A two-finger robot gripper picks up small parts of up to 0.3 kg. Design one finger that serves both hands.

Datum: the main pin's axis and the finger's underside, with z up. It grips toward −x.

- Steel pins of 4 mm enter from below by 10 mm, up to a 6 mm collar that seats on the underside, and are glued in: one at (0, 0), the other at (−18.2, 10.5) on one hand and at (−18.2, −10.5) on the other.
- A soft pad, 27 × 27 × 3 mm, is glued on. Its middle lies at z = 79, with its gripping face at x = −24.6.
- Play and grip tip the finger outward by about 1°, yet the pads should then lie flat on the part.
- Except for the pad, nothing may pass the gripping plane.
- A hand may push the pad with 25 N.
- Dry indoor use, four a year.

One shape for both hands needs three pin holes, of which each hand uses two. I print the finger in ABS, lying on its side. The layers then run along the blade, so bending doesn't pull them apart, and the pad's sloping seat comes out true.

The blade is 28 mm wide, 8 mm thick and 93 mm high. A 6 mm thicker back supports it up to 42 mm, and an 8 mm rib ties the back to the 9 mm foot. Just above the back, 25 N × 37 mm = 925 N mm gives about 3 MPa.

The pad's seat is cut slightly into the blade and leans in by 1°, which cancels the tipping under grip.

The pin holes are reamed 11 mm deep. The one at the main pin runs up into the rib. A small channel beside each pin lets air and surplus glue escape until the collar covers it, so the pin can go fully home.

CAD program (CadQuery, mm):

```python
"""Finger. Stands on z = 0 with the main pin's axis at the origin, and grips toward -x."""

import math
import cadquery as cq

PIVOT_R = (21, 42)  # the finger rides on two parallel cranks, which pivot this far from the gripper's middle
FINGER_CRANK_L, FINGER_TRAVEL = 26.5, 25  # the pads meet while each crank still has 1.5 to go to its stop
SIDE_SWING = 30  # the cranks' swing in degrees, each way from the middle
LEAD = 0.3  # lead-in chamfer of fits
RUN = 0.03  # the reamer is this much over the pins, which are glued in
PIVOT_D = 4
PIVOT_HOLE_D = PIVOT_D + RUN
FINGER_FOOT_W, FINGER_FOOT_T, FINGER_HEEL = 32, 9, 6
BLADE_W, BLADE_T, BLADE_H, BACK_W, BACK_T, BACK_H, RIB_T = 28, 8, 93, 24, 6, 42, 8
BLADE_ROUND, BACK_ROUND = 6, 10
FINGER_FACE, FINGER_EDGE_R = -22.5, 1.2  # the blade's face from the main pin's axis
PAD_T, PAD_H = 3, 27
PAD_TOE = 1  # the pads lean in by as much as play and grip splay the fingers
PAD_OUT = FINGER_TRAVEL - FINGER_CRANK_L * math.sin(math.radians(SIDE_SWING))  # a pad's face from the middle, with the cranks square
PAD_FACE, PAD_Z = PAD_OUT - PIVOT_R[1] * math.cos(math.radians(30)), BLADE_H - 0.5 - PAD_H / 2
IDLER_AT = ((PIVOT_R[0] - PIVOT_R[1]) * math.cos(math.radians(30)), (PIVOT_R[1] - PIVOT_R[0]) * math.sin(math.radians(30)))
FINGER_PIN_DEEP = 11
FINGER_VENT_D = 1.5


def drill_point(d):
    return d / 2 / math.tan(math.radians(59))


FINGER_HOLES = [(0, 0), IDLER_AT, (IDLER_AT[0], -IDLER_AT[1])]  # both hands use the same finger

back = FINGER_FACE + BLADE_T + BACK_T
finger = (
    cq.Workplane("XY", origin=(FINGER_FACE, 0, 0))
    .box(FINGER_HEEL - FINGER_FACE, FINGER_FOOT_W, FINGER_FOOT_T, centered=(False, True, False))
    .edges("|Z and >X").fillet(8)
    .faces(">Z").edges("not <X").fillet(FINGER_EDGE_R)
)

for width, height, depth, radius in ((BLADE_W, BLADE_H, BLADE_T, BLADE_ROUND), (BACK_W, BACK_H, BLADE_T + BACK_T, BACK_ROUND)):
    slab = (
        cq.Workplane("XY", origin=(FINGER_FACE, 0, 0))
        .box(depth, width, height, centered=(False, True, False))
        .edges("|X and >Z").fillet(radius)
        .faces(">X").edges("not <Z").fillet(FINGER_EDGE_R)
    )
    finger = finger.union(slab)

rib = (
    cq.Workplane("XZ")
    .polyline([(back, FINGER_FOOT_T), (FINGER_HEEL - FINGER_EDGE_R - 0.5, FINGER_FOOT_T), (back, BACK_H - FINGER_EDGE_R)])
    .close()
    .extrude(RIB_T / 2, both=True)
)
finger = finger.union(rib)

pad_seat = (
    cq.Workplane("XY")
    .box(PAD_T, FINGER_FOOT_W, 2 * PAD_H, centered=(False, True, False))
    .translate((-PAD_T, 0, -PAD_H / 2 - 0.2))
    .rotate((0, 0, 0), (0, 1, 0), -PAD_TOE)
    .translate((PAD_FACE + PAD_T, 0, PAD_Z))
)
finger = finger.cut(pad_seat)

# a reamed hole with a lead-in, and the drill's point at its end
pin_hole = (
    cq.Workplane("XZ")
    .polyline([
        (0, 0),
        (PIVOT_HOLE_D / 2 + LEAD, 0),
        (PIVOT_HOLE_D / 2, LEAD),
        (PIVOT_HOLE_D / 2, FINGER_PIN_DEEP),
        (PIVOT_D / 2, FINGER_PIN_DEEP),
        (0, FINGER_PIN_DEEP + drill_point(PIVOT_D)),
    ])
    .close()
    .revolve(360, (0, 0, 0), (0, 1, 0))
)
for x, y in FINGER_HOLES:
    finger = finger.cut(pin_hole.translate((x, y, 0)))

vents = (
    cq.Workplane("XY")
    .pushPoints([(x + PIVOT_D / 2, y) for x, y in FINGER_HOLES])
    .circle(FINGER_VENT_D / 2)
    .extrude(FINGER_PIN_DEEP)
)
finger = finger.cut(vents)  # lets air and glue out beside the pin

result = finger
```
